Hold a small worm gearmotor at a robot's shoulder. Datum is the motor's shaft, horizontal, 35 mm above a steel beam's flat web. The web is 5 mm thick and 84 mm wide, 42 to each side of the shaft, and may be tapped.

The motor's mounting face looks outboard. It has a 13 mm boss round the shaft and four M4 threads: 13 mm to the rear and 35 mm to the front, each 15 mm above and below. The motor points forward at both shoulders, left and right, and one design should serve both.

A clutch of 40 mm diameter starts 4 mm outboard of that face and ends at 36 mm. Up to 16 mm it is only a hub of 26 mm, and the full 40 mm begin at 20 mm; an Oldham disc between the two takes up 1 mm of offset. The beam's upright cheek stands at 41 mm. Stay below 65 mm above the web.

The clutch slips at 6.5 N m, and the motor weighs 0.4 kg. 240 a year.

The bracket has to fit between motor and clutch, where there are 4 mm. Sheet of 3 mm leaves 1 mm of running clearance. In S235, laser-cut and bent once, it makes an angle: an upright 59 mm high for the motor and a foot on the web.

The foot points outboard, under the clutch. The clutch's underside is 15 mm above the web. Foot and M5 screw head together take 8 mm, so they clear it. The foot ends 33 mm out, 8 mm short of the cheek.

The motor's torque acts in the plane of the upright, its stiff direction. The two foot screws stand 28 mm either side of the shaft and share it as a pair of forces: 6.5 N m / 56 mm = 116 N.

A 13.3 mm hole centres the motor on its boss. At the other shoulder the bracket is turned half round while the motor still points forward, so the 4.5 mm screw holes are mirrored: eight in all, four used. The nearest screws sit 19.8 mm from the shaft, so their 7.6 mm button heads pass the clutch's 26 mm hub by 3 mm.

The model, in build123d:

```python
"""Worm bracket. Drilled for a motor on either side, so that both shoulders share it.
Drawn for the left shoulder: x runs outboard from the robot's middle, y to the rear, z up from the web's top. The shaft lies at y = 0, z = 35, and the motor's face at x = 59."""

from build123d import *

SHOULDER_Z = 1193
MEDIUM = 3
PLATE = 5
CLEAR = {3: 3.4, 4: 4.5, 5: 5.5, 6: 6.6}
BEAM_Z = 1158
BEAM_W = 84
WORM_X = 59
WORM_HOLES = ((13, -35), 30)
WORM_FOOT_X, WORM_FOOT_SCREWS, WORM_BRACKET_TOP, WORM_BOSS = 92, [(81, -28), (81, 28)], 1217, 13


def bent_section(line, t, plane):
    """The section of a sheet along its middle line, bent with an inside radius of one thickness."""
    points = [Vector(p) for p in line]
    normals = [(b - a).normalized().rotate(Axis.Z, 90) * (t / 2) for a, b in zip(points, points[1:])]
    shifts = [normals[0], *(a + b for a, b in zip(normals, normals[1:])), normals[-1]]
    face = Face(Wire.make_polygon([p + s for p, s in zip(points, shifts)] + [p - s for p, s in zip(points, shifts)][::-1]))
    for k in range(1, len(points) - 1):
        left = normals[k - 1].cross(normals[k]).Z > 0
        for corner, r in ((points[k] + shifts[k], t if left else 2 * t), (points[k] - shifts[k], 2 * t if left else t)):
            face = face.fillet_2d(r, [min(face.vertices(), key=lambda v: (Vector(v) - corner).length)])
    return plane * face


def holes(plane, places, d, depth=2 * PLATE + 1):
    """Holes through a flange that lies on or under the plane."""
    with Locations(*[plane.location * Pos(*p) for p in places]):
        Cylinder(d / 2, depth, mode=Mode.SUBTRACT)


def round_corners(part, axis, along, level, radius):
    """Rounds the two free corners at the end of a flange."""
    fillet([e for e in part.edges().filter_by(axis) if abs(e.center().dot(along.direction) - level) < 0.01 and e.length < PLATE + 0.01], radius)


def both_sides(places):
    return [(side * x, y) for side in (1, -1) for x, y in places]


WORM_SCREWS = [(x, side * WORM_HOLES[1] / 2) for x in WORM_HOLES[0] for side in (-1, 1)]

x, top = WORM_X + MEDIUM / 2, WORM_BRACKET_TOP - BEAM_Z
face = Plane(Plane.YZ.offset(x) * Pos(0, SHOULDER_Z - BEAM_Z))
with BuildPart() as bracket:
    extrude(bent_section([(WORM_FOOT_X, MEDIUM / 2), (x, MEDIUM / 2), (x, top)], MEDIUM, Plane.XZ), amount=BEAM_W / 2, both=True)
    round_corners(bracket, Axis.X, Axis.Z, top, 5)
    round_corners(bracket, Axis.Z, Axis.X, WORM_FOOT_X, 5)
    holes(Plane.XY, WORM_FOOT_SCREWS, CLEAR[5])
    holes(face, [(0, 0)], WORM_BOSS + 0.3)  # it centres the motor; the clutch's Oldham disc takes up what offset is left
    holes(face, both_sides(WORM_SCREWS), CLEAR[4])

result = bracket.part
```
